Between a small gear motor and a food rotor with three pockets we need a coupling that also reports the rotor's position. Heights are from the top of the plate that the motor hangs under.

The steel shaft is 3 mm with a D flat, 2.5 mm across the flat, and ends at 8.5. Two screw heads beside it stand 1.3 high. A microswitch lever faces the axis between heights 1.3 and 4.5. It must switch once per pocket: it trips about 7.2 mm from the axis, must come back inside 6.5, and may be pressed to about 8.

An O-ring, 10 mm inside with 1.5 mm cord, sits at 5.8 in a fixed bore of 12.67 mm and must seal on the coupling. Its groove is 1.9 wide, and the fixed bore's lip closes the top. The bore is in a hood that is screwed down over the coupling, and its lower rim, 15.2 mm across, stands at 4.8. The rotor's socket begins at 10.7 and has at least 15 mm of depth. The owner lifts the rotor off for washing and may put it back any way round.

Torque: 0.15 N m at most, 15 rpm. 50,000 a year.

Three pockets ask for three of everything. The cam has three smooth lobes that move the lever between 6.4 and 7.9 mm from the axis, through its trip point. The rotor's drive, 9.4 mm across, has three flats. Whichever way the rotor goes back on, a pocket stands in the same place relative to a lobe.

Acetal suits it: the lever and the O-ring both rub on it. Moulding gives cam, neck and drive in one piece, so their angles cannot drift.

The cam starts at 1.6, just above the screw heads. Over it a 12.2 mm shoulder forms the groove's lower wall, and a 10 mm neck carries the O-ring. The drive rises to 18.5 and is bevelled to find the socket.

The bore slips on the shaft with 0.1 mm of play, and its flat engages over 6.6 mm. At 0.15 N m the edge pressure there peaks near 54 MPa, against about 65 for acetal. That is acceptable for a short jam.

The model, in CadQuery:

```python
"""Coupling, upright on the z axis. The top of the motor's plate, the brief's zero, is at z = 70.5 (TURRET_Z)."""

import math
import cadquery as cq

DRAFT = 1
TURRET_Z = 70.5
TURRET_T = 1.5
N20_Z = TURRET_Z - TURRET_T
N20_SHAFT_D = 3
N20_FLAT = 2.5
N20_SHAFT_L = 10
CAM_R, CAM_THROW, CAM_Z, CAM_T = 7.15, 0.75, 72.1, 2.8
NECK_D = 10
DRIVE_D = 9.4
DRIVE_FLAT_R = 3.2
DRIVE_Z = 80.2
DRIVE_TOP_Z = 89
ORING_Z = 76.3
GLAND_W = 1.9
POCKETS = 3


def tan(degrees):
    return math.tan(math.radians(degrees))


def polar(radius, degrees):
    return radius * math.cos(math.radians(degrees)), radius * math.sin(math.radians(degrees))


def turned(*path):
    """The solid that a section sweeps about z."""
    return cq.Workplane("XZ").polyline(path).close().revolve(360, (0, 0, 0), (0, 1, 0))


def pin(d, z0, z1, draft=DRAFT, lead=0.0):
    """A round boss or core pin, d across at z0 and drafted toward z1, where it may have a lead-in."""
    r, way = d / 2 - abs(z1 - z0) * tan(draft), math.copysign(1, z1 - z0)
    tip = [(r, z1 - way * lead), (r - lead, z1)] if lead else [(r, z1)]
    return turned((0, z0), (d / 2, z0), *tip, (0, z1))


def bore(d, z0, z1, lead=0.3, draft=0.6):
    """A cored hole from z0 to z1, d across at half its depth, with a lead-in at z0."""
    taper = abs(z1 - z0) / 2 * tan(draft)
    return turned((0, z0), (d / 2 + taper + lead, z0), (d / 2 + taper, z0 + math.copysign(lead, z1 - z0)), (d / 2 - taper, z1), (0, z1))


def lobe(a):
    x, y = polar(CAM_R - CAM_THROW * math.cos(math.radians(POCKETS * a)), a)
    dx, dy = polar(POCKETS * CAM_THROW * math.sin(math.radians(POCKETS * a)), a + 90)
    return x + dx, y + dy


# The rotor's drive has one flat for each pocket, so that pockets and cam agree however the rotor is put on.
drive = (
    cq.Workplane("XY", origin=(0, 0, DRIVE_Z))
    .polygon(POCKETS, 2 * DRIVE_FLAT_R / math.cos(math.pi / POCKETS))
    .extrude(DRIVE_TOP_Z - DRIVE_Z, taper=0.5)
    .rotate((0, 0, 0), (0, 0, 1), 90)
    .intersect(pin(DRIVE_D, DRIVE_Z, DRIVE_TOP_Z, 0.5))
)

shaft_top = N20_Z + N20_SHAFT_L
# a slip fit on the N20's 3 mm D shaft: the flat drives, and the hood traps the cam
shaft_hole = bore(N20_SHAFT_D + 0.1, CAM_Z, shaft_top, draft=0).cut(
    cq.Workplane("XY")
    .box(4, 4, N20_SHAFT_L, centered=(True, True, False))
    .translate((0, N20_FLAT - N20_SHAFT_D / 2 + 2.05, CAM_Z + 0.3))
)

coupling = (
    cq.Workplane("XY", origin=(0, 0, CAM_Z))
    .spline([lobe(a) for a in range(0, 360, 10)], periodic=True, makeWire=True)  # one lobe for each pocket
    .extrude(CAM_T)
    .union(pin(NECK_D + 2.2, CAM_Z + CAM_T, ORING_Z - GLAND_W / 2))  # the gland's lower wall
    .union(pin(NECK_D + 0.05, CAM_Z + CAM_T, DRIVE_Z, 0.5, 0.25))
    .union(drive)
    .cut(turned((DRIVE_FLAT_R - 0.6, DRIVE_TOP_Z), (NECK_D / 2, DRIVE_TOP_Z - 2.4), (NECK_D / 2, DRIVE_TOP_Z)))
    .cut(pin(3.4, DRIVE_TOP_Z, shaft_top + 1.6))
    .cut(shaft_hole)
)

result = coupling
```
